- One pole of the charging point on a driverless truck's side. A sprung brush from a wall charger presses on it and slides a little at each docking.
- Current 22 A at 48 V for up to two hours, several times a day.
- It lies on a flat insulating block, 112 long and 64 wide. The other pole lies parallel, 42 away between centrelines; leave at least 15 between them.
- Datum: the middle of its length. The block has M6 threads on the centreline at 0 and +38. At -38 a brass terminal post comes through from behind and must be clamped metal to metal by an M6 screw from the front.
- Nothing may stand proud of the face that the brush touches.
- The truck parks within 10 along the contact.
- 600 a year; it wears and is replaced.

A brush contact that clamps straight onto a brass post should be one solid piece of good conductor, so it is copper bar, sawn to 108 mm. At 20 x 6 mm it carries only 0.18 A/mm². The section is chosen for the screws and for wear, not for heating.

All three holes are alike: 6.6 mm, countersunk to 15.4 mm, at -38, 0 and +38. The M6 heads then start 1 mm below the face, and the brush slides over them. With 13.4 mm countersinks they would lie flush only while the bar is new: the copper wears faster than the steel heads, which would then stand proud and score the brush. The contact is replaced before 1 mm has worn off. The countersink takes 4.4 mm of the thickness, and 1.6 mm stay under the head, so a thinner bar would leave little to clamp.

The 20 mm width leaves 22 mm to the other pole. The length nearly fills the block, which gives the parking error room. Tin plating keeps the joint with the post from tarnishing. On the face the brush soon wears it through, and its rubbing then keeps the copper bright.

The model, in CadQuery:

```python
"""Charging contact."""

import cadquery as cq

CONTACT_L = 108
CONTACT_W = 20
CONTACT_T = 6
CONTACT_WEAR = 1  # the screw heads start this far below the face
CONTACT_PITCH = 38
CLEAR = {3: 3.4, 4: 4.5, 5: 5.5, 6: 6.6, 8: 9, 10: 11, 12: 13.5}  # ISO 273 medium

contact = (
    cq.Workplane("XY")
    .box(CONTACT_W, CONTACT_T, CONTACT_L)
    .faces(">Y")
    .workplane(origin=(0, 0, 0))
    .rarray(1, CONTACT_PITCH, 1, 3)
    .cskHole(CLEAR[6], 13.44 + 2 * CONTACT_WEAR, 90)
)

result = contact
```
